On the outside of each ankle of a small white figure, a screw sits at the bottom of a deep hole. This part hides the hole and looks like a joint cover.

- Hole: horizontal, 4.88 mm at the mouth, narrowing by 0.7° a side. The screw's head begins 9.7 mm in.
- Seat: a round face of 13.5 mm centred on the hole. It leans 13° from upright and looks slightly upward.
- One design must fit both legs, which mirror each other.
- No load but a brush of the hand; it must not fall off or turn.
- Indoor use.
- Two per figure, 100,000 a year.

A cap with a peg does the job, but the hole isn't square to the face. The disc is therefore cut 13° out of square to the peg, and the slant itself sets which way up it goes and stops it from turning. The part is the same front to back, so it fits either leg.

The disc is 12.4 mm across, which leaves a rim of about 0.5 mm of the seat showing and hides small errors of centring. It is 1.3 mm thick with a 0.6 mm rounded edge.

The peg reaches 4.3 mm into the hole, well short of the screw. It has the hole's own taper and about 0.04 mm of clearance on the radius, so it centres the disc while a drop of glue holds it. It is bored out to 3.3 mm at its floor, which leaves a wall of 0.75 mm at the disc, thinning to 0.6 mm at the tip. That is 58% of the disc's 1.3 mm, where about 60% is the usual limit; a 2.4 mm bore would leave about 1.2 mm, or 92%. The floor lies in the slanted plane of the seat, so the disc is 1.3 mm thick there too, while a flat floor would leave up to 2.0 mm of plastic behind the outer face. Either the thicker wall or the flat floor would be likely to show there as a sink mark.

Black ABS, injection moulded along the peg, with the parting on the slanted seat.

CAD program (CadQuery, mm):

```python
"""Ankle trim. Covers the ankle screw. Its peg runs along -x from the middle of the face that lies on the leg."""

import math
import cadquery as cq

WELL_DRAFT = 0.7
LEAST_DRAFT = 0.6
WELL_D = 4.6
WELL_FLOOR = 1.4
SPIGOT = 1.0
TRIM_THICK = 1.3
LEG_X, BOOT_X = 19.5, 20.5
DECK_Z = 22.3
ANKLE_Z = 28.7
ANKLE_FACES = ((-15.8, 8.0), (15.6, 13.0))  # inner and outer disc: place and lean
ANKLE_TRIM_D, TRIM_PEG_LENGTH = 12.4, 5.0
TONGUE = (1.8, 14.0)


def tan(degrees):
    return math.tan(math.radians(degrees))


TONGUE_X = BOOT_X - LEG_X
TONGUE_HALF = TONGUE[0] / 2 - (ANKLE_Z - DECK_Z) * tan(LEAST_DRAFT)  # half the thickness of the boot's tongue, which the screw clamps, at the screw's height
ANKLE_JOINT_X = TONGUE_X + TONGUE_HALF + SPIGOT

face_x, lean = ANKLE_FACES[1]
face = cq.Plane(
    origin=(0, 0, 0),
    xDir=(0, 1, 0),
    normal=(math.cos(math.radians(lean)), 0, math.sin(math.radians(lean))),
)
mouth = WELL_D / 2 + (face_x - ANKLE_JOINT_X - WELL_FLOOR) * tan(WELL_DRAFT) - 0.03

slab = cq.Workplane(face).rect(20, 20).extrude(TRIM_THICK)

# ends in the plane of the seat, so that the disc is equally thick over it and shows no sink mark
bore = cq.Workplane(
    obj=cq.Solid.makeCone(1.64, 1.74, TRIM_PEG_LENGTH, cq.Vector(0.5, 0, 0), cq.Vector(-1, 0, 0))
).cut(slab)

peg = cq.Workplane(
    obj=cq.Solid.makeCone(
        mouth,
        mouth - TRIM_PEG_LENGTH * tan(WELL_DRAFT),
        TRIM_PEG_LENGTH,
        cq.Vector(0.7, 0, 0),
        cq.Vector(-1, 0, 0),
    )
)

trim = (
    cq.Workplane("YZ", origin=(-4, 0, 0))
    .circle(ANKLE_TRIM_D / 2)
    .extrude(8)
    .intersect(slab)
    .faces(">X")
    .edges()
    .fillet(0.6)
    .union(peg)
    .cut(bore)
)

result = trim
```
